Inside the flexible cup of a strain wave gear, six screws hold the cup's floor to the output hub. The floor is a diaphragm only 0.15 to 0.2 mm thick outside a 17 mm boss, and it flexes about 2,000 times a minute. This part spreads the screws' force over the inner face of the floor.

- Screws: M2.5 with heads 4.5 mm across and 2.5 mm high, on a 12 mm circle.
- The cup's boss has a 6 mm centre bore. Neither the hub's pilot nor its dowel comes through to the inner face.
- A cam turns inside the cup, with its end 5.2 mm from the floor's inner face. Nothing may touch it.
- The joint carries 8 N m at peak, largely by friction.
- The space is greased. The part must not mark the diaphragm where it bends.
- 2,000 pieces a year.

Without a plate the screw heads would press straight on the cup's floor, in six spots next to a diaphragm that never stops flexing. A plain steel ring cures that, turned from C45 bar, parted off, drilled in a jig and tumbled.

I make it 17 mm across, the same as the boss on the other side, so the floor is backed nearly to the boss's edge. The screw heads reach a radius of 8.25 mm and stay on the ring. At 2 mm thick, with 2.5 mm heads on it, it stands 4.5 mm off the floor and leaves 0.7 mm to the turning cam.

The important detail is the outer edge toward the diaphragm. It is rounded by 0.4 mm, because the sheet bends over it and a sharp corner would start a crack. The six holes are 2.7 mm, free for M2.5, and they alone place the ring. The 6 mm centre hole repeats the boss's bore.

The part in build123d (millimetres):

```python
"""Clamp ring."""

import math
from build123d import *

M25_CLEAR = 2.7
CUP_BOSS_D = 17
CUP_PILOT_D = 6
CUP_SCREWS = 6
CUP_CIRCLE = 12
CLAMP_T = 2
CLAMP_R = 0.4
UP = (Align.CENTER, Align.CENTER, Align.MIN)


def polar(radius, angle):
    return radius * math.cos(math.radians(angle)), radius * math.sin(math.radians(angle))


def on_circle(diameter, count, start=0):
    return [polar(diameter / 2, start + 360 * k / count) for k in range(count)]


CUP_HOLES = on_circle(CUP_CIRCLE, CUP_SCREWS)

with BuildPart() as ring:
    Cylinder(CUP_BOSS_D / 2, CLAMP_T, align=UP)
    fillet(ring.edges().sort_by(Axis.Z)[-1], CLAMP_R)  # the diaphragm bends over this edge
    Hole(CUP_PILOT_D / 2)
    with Locations(*CUP_HOLES):
        Hole(M25_CLEAR / 2)

result = ring.part
```
